- Seals a small metal cover over a 12 mm port in a rover's plastic deck.
- Datum: centre of the port, on the deck.
- Two threaded inserts stand at x ±14 mm. Their heads are 8 mm in diameter and 1 mm high.
- The cover must come to rest on these heads, so that its screws do not crush the plastic.
- The smallest cover is 40 mm along x and 44 mm across; the gasket must not show beyond it.
- Some ports pass a spacer or a cable, so the 12 mm opening must stay clear.
- Rain and dust; covers are taken off by hand now and then.
- 420 a year.

With the cover resting on 1 mm heads, the gap is fixed, and only the foam's thickness sets the squeeze. I take 1.5 mm, so it is pressed by 0.5 mm however hard the screws are turned.

It is cut from self-adhesive sheet and stuck to the cover, so it leaves with it and the port is clear at once.

The outline is 36 × 30 mm with 3 mm corners, which stays 2 mm inside the smallest cover at the ends and 7 mm at the sides. The heads must pass through to touch the cover. They reach as far as the gasket's ends, so instead of closed holes it has notches 8.4 mm wide that open there. Between notch and port 3.8 mm of foam remains, the narrowest part of the seal; across the port there is 9 mm.

The part in FreeCAD (millimetres):

```python
"""Port gasket."""

import FreeCAD as App
import Part
from FreeCAD import Vector

COVER_SCREWS = 28
PORT_D = 12
PORT_GASKET = (36, 30)
GASKET_T = 1.5
RIVET_NUT_HEAD = (8, 1)

length, width = PORT_GASKET
gasket = Part.makeBox(length, width, GASKET_T, Vector(-length / 2, -width / 2, 0))
corners = [e for e in gasket.Edges if abs(e.Length - GASKET_T) < 1e-6]
gasket = gasket.makeFillet(3, corners)

port = Part.makeCylinder(PORT_D / 2, GASKET_T)

# the cover lands on the rivet nuts' heads
spacing = COVER_SCREWS + 10
r = (RIVET_NUT_HEAD[0] + 0.4) / 2
x1 = spacing / 2 - 5
x2 = spacing / 2 + 5
outline = Part.Wire([
    Part.LineSegment(Vector(x1, -r, 0), Vector(x2, -r, 0)).toShape(),
    Part.Arc(Vector(x2, -r, 0), Vector(x2 + r, 0, 0), Vector(x2, r, 0)).toShape(),
    Part.LineSegment(Vector(x2, r, 0), Vector(x1, r, 0)).toShape(),
    Part.Arc(Vector(x1, r, 0), Vector(x1 - r, 0, 0), Vector(x1, -r, 0)).toShape(),
])
slot = Part.Face(outline).extrude(Vector(0, 0, GASKET_T))

gasket = gasket.cut([port, slot, slot.translated(Vector(-spacing, 0, 0))])

result = gasket.removeSplitter()
Part.show(result)
```
